Twenty of these a year, two to a tool. Each presses sideways on a moving steel strip, 1 mm thick, to hold it against a rail on the far side.

Measure x from the strip's edge into the housing, z from the hardened floor that the pusher slides on. The housing is a T-shaped notch in an 8 mm rail. Its throat is 14 wide and runs from x = 0.3 to a shoulder at 9.3. Behind lies a chamber up to x = 22.3, 25 wide at the top but 35 wide below z = 5. Corners are R2.5.

A bent leaf spring, 4.7 high, stands on edge against the back wall. It needs 5.4 mm of depth with the strip in place and must never be squeezed more than 0.8 further. It gives about 3.5 N.

With no strip, the pusher may come out 0.6 mm at most. The strip arrives along the rail and may be lifted until its top is at z = 6.5. Nothing may fly out upwards.

The shoulder at 9.3 has to stop the pusher after 0.6 mm, so the nose is 9.9 long before it widens into ears. It is 13.8 wide in the 14 throat. Bevels of 4 x 1.5 on both corners let an arriving strip push it back.

The ears are 30 wide and 4.8 high, and reach 2.5 mm under each ledge, which keeps the pusher down. The middle is 7.8 high, so the nose still bears on a lifted strip.

The ears end at x = 16.9, which leaves the spring its 5.4 mm. A tail 4.6 long reaches over the spring and meets the back wall after 0.8 mm, before the spring is overbent. It starts at z = 5, clear of the 4.7 spring.

I mill it from C45 flat bar and harden it to 48 HRC against the strip's edge. The inside corners are R2.5, which suits the cutter and removes sharp notches.

The part in OpenSCAD (millimetres):

```openscad
// Pusher.

$fn = 96;

STRIP_W = 55;
RAIL_T = 8;
RAIL_GAP = STRIP_W + 0.3;
RAIL_X = RAIL_GAP / 2;
STRIP_X = STRIP_W / 2 - RAIL_X;  // the strip bears on the fixed rail
THROAT_W = 14;
THROAT_L = 9;
CHAMBER_L = 13;
NOTCH_R = 2.5;
RECESS_H = 5;
// clearance in the housing, then the travel out from the strip's edge, and back from it
SLIDE_GAP = 0.2;
PUSHER_TRAVEL = 0.6;
PUSHER_YIELD = 0.8;
EAR_W = 30;
EAR_L = 7;
CROWN_W = 20;
BEVEL_W = 4;
BEVEL_L = 1.5;
PUSHER_X = STRIP_X + STRIP_W / 2;
NOSE_L = RAIL_X + THROAT_L + PUSHER_TRAVEL - PUSHER_X;
LEAF_RISE = CHAMBER_L - PUSHER_TRAVEL - EAR_L;
TAIL_W = 8;
TAIL_L = LEAF_RISE - PUSHER_YIELD;  // stops the pusher before the leaf is overbent
eps = 0.01;

module pusher_sketch() {
    nose = (THROAT_W - SLIDE_GAP) / 2;
    half = [
        [0, nose - BEVEL_W],
        [BEVEL_L, nose],
        [NOSE_L, nose],
        [NOSE_L, EAR_W / 2],
        [NOSE_L + EAR_L, EAR_W / 2],
        [NOSE_L + EAR_L, TAIL_W / 2],
        [NOSE_L + EAR_L + TAIL_L, TAIL_W / 2]
    ];
    // round the inner corners
    offset(r = -NOTCH_R) offset(delta = NOTCH_R)
        polygon(concat(
            [for (p = half) [p[0], -p[1]]],
            [for (i = [len(half) - 1 : -1 : 0]) half[i]]
        ));
}

module pusher() {
    difference() {
        linear_extrude(RAIL_T - SLIDE_GAP) pusher_sketch();

        for (side = [-1, 1])
            translate([NOSE_L, side * (CROWN_W + EAR_W) / 2, RECESS_H - SLIDE_GAP + RAIL_T / 2])
                cube([2 * EAR_L + 2 * eps, EAR_W, RAIL_T], center = true);

        // the tail reaches over the leaf
        translate([NOSE_L + EAR_L, -EAR_W / 2 - eps, -eps])
            cube([TAIL_L + eps, EAR_W + 2 * eps, RECESS_H + eps]);
    }
}

pusher();
```
